A sewer camera's head swivels on two trunnions, and the lower one also takes the drive from a toothed belt through a slip clutch; 60 a year. From the floor of the head's socket, which is 24.93 mm wide and 2.5 mm deep with three M3 threads on a 15 mm circle inside a 20 × 1.5 mm O-ring, come a lip seal for 25 mm at 4 to 8 mm, a ball bearing 25 × 37 × 7 mm pressed into the fork at 8 to 15 mm, a pulley of 22 mm bore at 16.7 to 22.7 mm with a 0.5 mm friction disc before it, and a wave spring 1 mm high under 270 N, with a cover 26.3 mm away. The clutch should slip near 1.5 N m; the trunnion is pushed in from outside once the head stands in the fork, and its seal keeps out gritty sewage.

Because it goes in through the fitted bearing, the diameters must not grow toward the head. The foot and seal track are 24.9 mm and pass the bearing freely; the journal behind them is 24.98 mm and slides into it. A 28.6 mm collar then stops against the bearing's inner ring.

The collar's other face is the clutch's. The spring squeezes the pulley against it over the friction disc. With a friction of 0.22 on both sides, 2 × 270 × 0.0127 × 0.22 gives 1.5 N m. The 21.95 mm spigot centres the pulley and ends level with the compressed spring, so a flat cap on its end sets the spring's height without adjustment.

Three long screws run through cap and trunnion into the head, and one set of threads holds everything. I turn it from stainless 420, then harden and grind the seal's track against grit.

The part in OpenSCAD (millimetres):

```openscad
// Lower trunnion. z runs from the head's middle outward through the fork; the floor of the head's socket is at z = 29.

$fn = 96;
eps = 0.01;

BEARING_6805 = [25, 37, 7];
FORK_GAP = 32;
TRUNNION_PCD = 15;
TRUNNION_FOOT = 29;
TRUNNION_SEAL = [25, 32, 4];
TRUNNION_ANGLES = [270, 30, 150];
TRUNNION_JOURNAL_D = 24.98;  // slides into the bearing, which is pressed only into the fork
TRUNNION_TRACK_D = 24.9;  // under size, so that the seal's track passes through the bearing
TRUNNION_BEARING_Z = FORK_GAP + 1 + TRUNNION_SEAL[2];
PRONG_BOSS_Z = TRUNNION_BEARING_Z + BEARING_6805[2];
PRONG_BOSS_R = 14.3;
PULLEY_Z = 45.7;
PULLEY_WIDTH = 6;
PULLEY_BORE = 22;
PULLEY_SEAT_R = (PULLEY_BORE - 0.05) / 2;
CLUTCH_SPRING = 1;  // fitted height
CLUTCH_END = PULLEY_Z + PULLEY_WIDTH + CLUTCH_SPRING;
HOLE_D = 3.2;
FOOT_CHAMFER = 0.4;
END_CHAMFER = 0.3;

// Half section of (radius, height) corners.
LOWER_TRUNNION_PROFILE = [
    [0, TRUNNION_FOOT],
    [TRUNNION_TRACK_D / 2 - FOOT_CHAMFER, TRUNNION_FOOT],
    [TRUNNION_TRACK_D / 2, TRUNNION_FOOT + FOOT_CHAMFER],
    [TRUNNION_TRACK_D / 2, TRUNNION_BEARING_Z],
    [TRUNNION_JOURNAL_D / 2, TRUNNION_BEARING_Z],
    [TRUNNION_JOURNAL_D / 2, PRONG_BOSS_Z],
    [PRONG_BOSS_R, PRONG_BOSS_Z],
    [PRONG_BOSS_R, PULLEY_Z - 0.5],
    [PULLEY_SEAT_R, PULLEY_Z - 0.5],
    [PULLEY_SEAT_R, CLUTCH_END - END_CHAMFER],
    [PULLEY_SEAT_R - END_CHAMFER, CLUTCH_END],
    [0, CLUTCH_END]
];

module lower_trunnion() {
    difference() {
        rotate_extrude() polygon(LOWER_TRUNNION_PROFILE);
        for (angle = TRUNNION_ANGLES)
            rotate([0, 0, angle])
                translate([TRUNNION_PCD / 2, 0, TRUNNION_FOOT - eps])
                    cylinder(d = HOLE_D, h = CLUTCH_END - TRUNNION_FOOT + 2 * eps);
    }
}

lower_trunnion();
```
